Hood over a robot vacuum's left wheel and swinging arm. Datum: body axis at the floor, x left, y rearward, z up; mm.
- Stands at z 28 on a 2 mm wall whose outside runs (77.8, -49.5), (107, -49.5), (107, 1.8), (134.2, 1.8), (134.2, 82.2), (102.3, 82.2), (102.3, 66.5), (77.8, 66.5).
- Screw bosses, 2.2 thread: (101, -52.8), (115, -1.5), (92, 69.8).
- Upper half of the arm's bearings at y -32, z 28: journals 8 in the inner wall, 28 in the wall at x 107.
- Wheel 72 x 23, from x 107, y 42, z 36. The arm's 14 mm axle boss reaches inward to x 75 and stops here, at up to 12 N.
- The arm's tower, x 81 to 99, passes z 64 between y -37 and -17.
- Anchors a 7.8 N spring at (84.5, 22.5, 70).
- Carries a lever switch, 9.5 hole pitch, middle (99.5, -7.4), base z 64, and holds two 1.2 mm motor leads near (103.5, -36).
- Deck above at z 73.5; screw well, 10.5 across, at (138, 9) up to z 54.
- 100,000 a year.

Many neighbours meet over this wheel, and one ABS moulding with 2 mm walls serves them all. It stands on the chassis wall and repeats its outline, so the arm's journals are clasped between two half bearings: 8.2 and 28.2 mm bores for journals of 8 and 28.

- A slot in the inner wall ends just above the axle boss and is the arm's upper stop.
- An arch follows the wheel. Its crown is left open, because the deck closes it.
- The roof at z 64 has a slot for the tower. Behind it, a peg and a screw boss hold the switch.
- The spring's hook drops into a 1.6 mm slot in a block that rises to z 73.
- Two ribs grip the motor's leads, which are 1.2 mm thick: the gap between them is 1.01 mm at the roof and 1.09 at their tips. Ribs set a lead's thickness apart at their roots would leave 1.21 and 1.29 mm, because they taper, and the leads would lie loose.
- The outer wall is cut away where the screw well takes its place.

Slots in the side walls lean by 3 degrees, so the mould's halves can shut there without slides.

CAD program (build123d, mm):

```python
"""Left module cover."""

import functools
import math
from build123d import *

WALL = 2
DRAFT, SLIGHT, SHUT_OFF = 1, 0.6, 3  # degrees; the last at edges along which a mould's halves shut on each other
COVE = WALL / 2
PILOT, CLEAR, BOSS = 1.75, 2.5, 4.4  # for 2.2 mm thread-forming screws
HEIGHT = 83
DECK_Z = 75.5
CASE_SCREWS = [(s * x, y) for x, y in ((89, -101.5), (138, 9), (90, 115.5)) for s in (1, -1)]
CASE_WELL_Z = 52
ARM_X, PIVOT_Y, PIVOT_Z, ARM_DROP = 90, -32, 28, 14
TYRE_D = 72
WHEEL_Y = 42
ARM_HALF = 8.75
AXLE_BOSS_D = 14
TRUNNION_D = 8
SLEEVE_D = 28
PIVOT_PLAY = 0.2
TOWER_W = 9
TOWER_H = 43
MODULE = [(77.8, -49.5), (107, -49.5), (107, 1.8), (134.2, 1.8), (134.2, 82.2), (102.3, 82.2), (102.3, 66.5), (77.8, 66.5)]
MODULE_SCREWS, MODULE_TOP = [(101, -52.8), (115, -1.5), (92, 69.8)], 64
SPRING_X = 84.5
SPRING_Z = 70
SPRING_WIRE = 0.6
SPRING_L = 50
DROP_SWITCH_X, DROP_SWITCH_PRESSED = 99.5, 9.8  # the lever's tip ends 1.4 past the latest trip (12 +- 0.8) and 1.5 short of its stop
LEAD_CLIP, LEAD_D, LEAD_PINCH = (103.5, -36), 1.2, 0.2  # middle of the two ribs that grip the motor's leads, a lead's diameter, and how much narrower the gap is at the ribs' roots
PLATE_SLOT = (-9.15, 9.15, 16.5, 63)
SUB_MICROSWITCH_LEVER_PITCH = 9.5  # between the mounting holes
SUB_MICROSWITCH_LEVER_HOLE = 2.35  # mounting hole
SIDES = (1, -1)


def inset(points, by):
    """An anticlockwise polygon with every side moved inward."""
    moved = []
    for a, b, c in zip(points[-1:] + points[:-1], points, points[1:] + points[:1]):
        m, n = (Vector(p[1] - q[1], q[0] - p[0]).normalized() for p, q in ((a, b), (b, c)))
        moved.append(tuple(Vector(b) + (m + n) * (by / (1 + m.dot(n))))[:2])
    return moved


def outline(points, radius=0):
    turn = sum(a[0] * b[1] - a[1] * b[0] for a, b in zip(points, points[1:] + points[:1]))
    with BuildSketch() as sketch:
        Polygon(*(points if turn > 0 else points[::-1]), align=None)
        if radius:
            fillet(sketch.vertices(), radius)
    return sketch.sketch


def rect(x0, x1, y0, y1, radius=0, grow=0):
    return outline([(x0 - grow, y0 - grow), (x1 + grow, y0 - grow), (x1 + grow, y1 + grow), (x0 - grow, y1 + grow)], radius and radius + grow)


def pad(length, width, at=(0, 0), radius=0):
    return rect(at[0] - length / 2, at[0] + length / 2, at[1] - width / 2, at[1] + width / 2, radius)


def oval(length, width, at=(0, 0), turn=0):
    with BuildSketch() as sketch:
        with Locations(at):
            SlotOverall(length, width, rotation=turn)
    return sketch.sketch


def discs(*circles):
    """Circles (centre, radius) as one sketch."""
    with BuildSketch() as sketch:
        for centre, radius in circles:
            with Locations(centre):
                Circle(radius)
    return sketch.sketch


def profile(points, rounds=None):
    """A closed section. A third number makes the way to that point an arc of that radius. rounds: the radii of corners, by their place in the list."""
    with BuildSketch() as sketch:
        with BuildLine():
            for a, b in zip(points, points[1:] + points[:1]):
                RadiusArc(a[:2], b[:2], b[2]) if len(b) == 3 else Line(a[:2], b)
        make_face()
        for k, radius in (rounds or {}).items():
            fillet(sketch.vertices().sort_by_distance(points[k][:2])[0], radius)
    return sketch.sketch


def drawn(sketch, z0, z1, angle=0):
    """The sketch at height z0, extruded to z1; its sides lean in by the angle."""
    height = abs(z1 - z0)
    with BuildPart() as prism:
        if angle and len(sketch.edges()) == len(sketch.edges().filter_by(GeomType.LINE)) > 4:  # keeps inside corners sharp
            top = sketch.wire().offset_2d(-height * math.tan(math.radians(angle)), kind=Kind.INTERSECTION)
            loft([sketch, Pos(0, 0, height) * Face(top)], ruled=True)
        else:
            extrude(sketch, height, dir=(0, 0, 1), taper=angle)
    return Pos(0, 0, z0) * (prism.part if z1 > z0 else prism.part.mirror(Plane.XY))


def across(sketch, x0, x1):
    """A section drawn in y and z, extruded along x."""
    return Plane.YZ * drawn(sketch, x0, x1)


def turned(points, rounds=None):
    """A section drawn in radius and height, revolved about z."""
    with BuildPart() as body:
        revolve(Plane.XZ * profile(points, rounds), Axis.Z)
    return body.part


def post(d, z0, z1, angle=0, at=(0, 0)):
    """A round of diameter d at z0 that grows by the angle on its way to z1: a boss from its tip, a hole from its floor."""
    far = d / 2 + abs(z1 - z0) * math.tan(math.radians(angle))
    return Pos(*at) * turned([(0, z0), (d / 2, z0), (far, z1), (0, z1)])


def rib(sketch, z_tip, z_root):
    """A rib whose sketch is its root."""
    return drawn(sketch, z_root, z_tip, SLIGHT)


def level(edges, z):
    """Those of the edges that lie flat at that height."""
    return [edge for edge in edges if all(abs((edge @ k).Z - z) < 0.001 for k in (0, 0.5, 1))]


TOWER_REACH = PIVOT_Y + Vector(TOWER_W / 2, TOWER_H).rotate(Axis.Z, -ARM_DROP).X  # its top corner at full drop
DROP_SWITCH_Y = TOWER_REACH + DROP_SWITCH_PRESSED
SWITCH_SCREW, SWITCH_PEG = ((DROP_SWITCH_X + s * SUB_MICROSWITCH_LEVER_PITCH / 2, DROP_SWITCH_Y) for s in SIDES)


def bearing_notches():
    """The arm's trunnion and motor sleeve run in these, half in the chassis and half in the module cover."""
    pivot = (PIVOT_Y, PIVOT_Z)
    return [across(discs((pivot, (TRUNNION_D + PIVOT_PLAY) / 2)), MODULE[0][0] - 1, ARM_X - ARM_HALF), across(discs((pivot, (SLEEVE_D + PIVOT_PLAY) / 2)), MODULE[1][0] - 4, MODULE[1][0] + 1)]


def module_hood(t):
    front, rear, top = MODULE[0][1], MODULE[4][1], MODULE_TOP - t
    wheel = [(MODULE[5][0], MODULE[2][1]), *MODULE[3:6]]
    arch = across(discs(((WHEEL_Y, TYRE_D / 2 - 3), TYRE_D / 2 + 6.2 - t)), 60, 150)
    roof = across(outline([(front - 1, 0), (rear, 0), (rear, 40), (WHEEL_Y, 40), (WHEEL_Y + 20, top), (front + 9 + 0.4 * t, top), (front - 1, top - 12 - t)]), 60, 150)
    with BuildPart() as hood:
        add(drawn(outline(inset(MODULE, t)), PIVOT_Z, top, SLIGHT) & (roof + arch))
        add(drawn(outline(inset(wheel, t)), PIVOT_Z, DECK_Z - WALL - 0.2 + t, SLIGHT) & arch)
        fillet([edge for edge in hood.edges() if not level([edge], PIVOT_Z)], COVE)
    return hood.part


def module_notches():
    """The slot whose end is the arm's upper stop, and the corner where a screw's well is the wall."""
    half, well_y = AXLE_BOSS_D / 2 + 0.9, CASE_SCREWS[2][1]
    return [drawn(rect(MODULE[0][0] - 0.5, MODULE[0][0] + 3, WHEEL_Y - half, WHEEL_Y + half), TYRE_D / 2 + AXLE_BOSS_D / 2 + 0.06, PIVOT_Z - 1, -SHUT_OFF),
            drawn(rect(MODULE[3][0] - WALL - 0.5, MODULE[3][0] + 1, MODULE[3][1] - 1, well_y + 4.5), CASE_WELL_Z + WALL + 0.5, PIVOT_Z - 1, -SHUT_OFF)]


@functools.cache
def make_left_module_cover():
    anchor = PIVOT_Y + TOWER_W / 2 + SPRING_L
    with BuildPart() as cover:
        add(module_hood(0))
        add([drawn(oval(10, 6.4, (x, y + 1.8 * (1 if y < WHEEL_Y else -1)), 90), PIVOT_Z, PIVOT_Z + WALL) for x, y in MODULE_SCREWS])
        add(module_hood(WALL), mode=Mode.SUBTRACT)
        add([post(SUB_MICROSWITCH_LEVER_HOLE - 0.1, MODULE_TOP, MODULE_TOP + 3, at=SWITCH_PEG), post(BOSS, MODULE_TOP - 7, MODULE_TOP - 1, DRAFT, SWITCH_SCREW)])
        add([rib(pad(1.6, 5, (LEAD_CLIP[0] + s * ((LEAD_D - LEAD_PINCH) / 2 + 0.8), LEAD_CLIP[1])), MODULE_TOP + 4, MODULE_TOP - 0.5) for s in SIDES])
        add(rib(rect(SPRING_X - 3, SPRING_X + 3, anchor - 0.1, anchor + 3.4), SPRING_Z + 3, MODULE_TOP - 1))
        add([rib(pad(1.4, 9, (SPRING_X + s * 2.2, anchor + 7)), SPRING_Z - SPRING_WIRE / 2, MODULE_TOP - 1) for s in SIDES])
        add([rib(pad(1.6, 5, (SPRING_X, anchor + 1.6)), SPRING_Z - 0.3, SPRING_Z + 4), post(PILOT, MODULE_TOP - 7, MODULE_TOP, at=SWITCH_SCREW)], mode=Mode.SUBTRACT)  # the first takes the spring's hook
        add([*bearing_notches(), *module_notches()], mode=Mode.SUBTRACT)
        add([drawn(rect(ARM_X + PLATE_SLOT[0], ARM_X + PLATE_SLOT[1], PIVOT_Y - 6, TOWER_REACH), MODULE_TOP - 4, MODULE_TOP + 1),  # the tower's slot
             drawn(rect(MODULE[5][0] + WALL + 0.3, MODULE[3][0] - WALL - 0.3, WHEEL_Y - 13, WHEEL_Y + 13), MODULE_TOP + 4, HEIGHT),  # the deck closes the crown
             *(post(CLEAR, PIVOT_Z, PIVOT_Z + WALL, at=at) for at in MODULE_SCREWS)], mode=Mode.SUBTRACT)
    return cover.part


result = make_left_module_cover()
```
